This piece plugs a log splitter into a vehicle's 2 in hitch receiver, which takes a 50.8 mm square bar and a level 16 mm cross pin. At its other end it sits for good in a square tube with a 52 mm opening, whose mouth is 67 mm from the pin's centre. The splitter hangs beyond that tube, its weight of 1,000 N acting 400 mm from the pin; road shocks can triple it. The pin must slide in by hand, even after a wet winter. 3,000 a year.

At the pin, the shocks make 3,000 N x 400 mm = 1.2 kN·m. The outside is fixed at 50.8 mm, so I can choose only between solid and hollow. Box section with a 4 mm wall has a modulus of about 10,100 mm³ there, so the stress is 120 MPa in S355, a third of yield. A solid bar would weigh more than three times as much for strength that isn't needed.

The cross hole is 16.5 mm, which leaves room for paint. It goes through the upright walls at mid-height, where vertical bending is least. Past it the shank runs on for 68 mm into the receiver. At the other end 62 mm go into the tube, more than the shank's own width, to steady it while the mouth is welded all round. Length: 197 mm. It is sawn, drilled, welded to the tube and only then powder-coated, as paint would spoil the weld.

The part in FreeCAD (millimetres):

```python
"""Shank. z = 0 is the end inside the tube, and the pin's centre is at z = 129; y is up.

SHANK_END and PIN_X are measured from the middle of the splitter's beam.
"""

import FreeCAD as App
import Part
from FreeCAD import Vector

SHANK, SHANK_WALL, SHANK_R, SHANK_END, PIN_X = 50.8, 4, 6, 415, 347
SHANK_L = 197
PIN_D = 16


def rounded_bar(w, h, r, length):
    bar = Part.makeBox(w, h, length, Vector(-w / 2, -h / 2, 0))
    upright = [e for e in bar.Edges if abs(e.tangentAt(e.FirstParameter).z) > 0.99]
    return bar.makeFillet(r, upright)


def box_tube(w, h, wall, r, length):
    outer = rounded_bar(w, h, r, length)
    inner = rounded_bar(w - 2 * wall, h - 2 * wall, r - wall, length)
    return outer.cut(inner)


pin_hole = Part.makeCylinder(
    (PIN_D + 0.5) / 2,
    2 * SHANK,
    Vector(-SHANK, 0, SHANK_L - SHANK_END + PIN_X),
    Vector(1, 0, 0),
)

result = box_tube(SHANK, SHANK, SHANK_WALL, SHANK_R, SHANK_L).cut(pin_hole)
Part.show(result)
```
